- Holds the upper eye of a front suspension damper on a small four-wheeled robot.
- Datum: the flat outer face of an upright mild steel box tube, 80 mm wide with a 2 mm wall.
- The eye's bolt runs level, parallel to that face and 45 mm out from it, centred on its width.
- Two steel spacers in the eye make a stack 55.5 mm long, which an M10 x 80 bolt and locknut must clamp solid.
- The damper hangs down and outward, 16 to 18° off vertical. Its spring seat, 48 mm across, starts 32 mm below the bolt.
- Spring force reaches 1.2 kN; allow 2.4 kN with damping.
- Wet, humid air and road dirt.
- 240 a year.

The bolt needs support on both sides of the eye, so I fold a U from one 4 mm S235 blank. It is laser-cut, tumbled, bent and welded to the tube by its 64 x 50 mm back.

The cheeks stand 56 mm apart. That leaves 0.5 mm to slip the spacers in, and the bolt then draws the cheeks shut. They end 20 mm below the bolt, above the spring seat. Over the cheeks the bracket measures 64 mm, which leaves the M10 x 80 bolt enough thread for its locknut.

At 2.4 kN the upward part is about 2.3 kN. On a 45 mm lever, two cheeks 4 mm thick and 50 mm high see 2,300 x 45 / 3,333 = 31 MPa. Bearing pressure in the holes is 2,400 / (2 x 4 x 10) = 30 MPa. Mild steel is ample and welds readily to the tube. The holes are 10.3 mm, close on the bolt, and the upper outer corners are cut away.

CAD program (CadQuery, mm):

```python
"""Damper bracket."""

import cadquery as cq

BOX = 40
SPINE_X = 100
SPINE_SIDE = SPINE_X + BOX / 2
ARM_GAP = 56
BRACKET_T = 4
BRACKET_H = 50
PIVOT_HOLE = 10.3
DAMPER_TOP_X = 165


def clevis(gap, reach, below, above):
    """A U of plate on the plane x = 0, with its bolt along y at x = reach."""
    y, tip = gap / 2 + BRACKET_T, reach + 16
    cheek = [(0, -below), (tip - 5, -below), (tip, 5 - below), (tip, 8), (tip - 18, above), (0, above)]
    inside = (
        cq.Workplane("XY", origin=(BRACKET_T, 0, -below))
        .box(tip, gap, below + above, centered=(False, True, False))
        .edges("|Z and <X")
        .fillet(BRACKET_T)
    )
    return (
        cq.Workplane("XZ")
        .polyline(cheek)
        .close()
        .extrude(y, both=True)
        .edges("|Z and <X")
        .fillet(2 * BRACKET_T)
        .cut(inside)
        .cut(cq.Workplane("XZ").center(reach, 0).circle(PIVOT_HOLE / 2).extrude(2 * y, both=True))
    )


result = clevis(ARM_GAP, DAMPER_TOP_X - SPINE_SIDE, 20, BRACKET_H - 20)
```
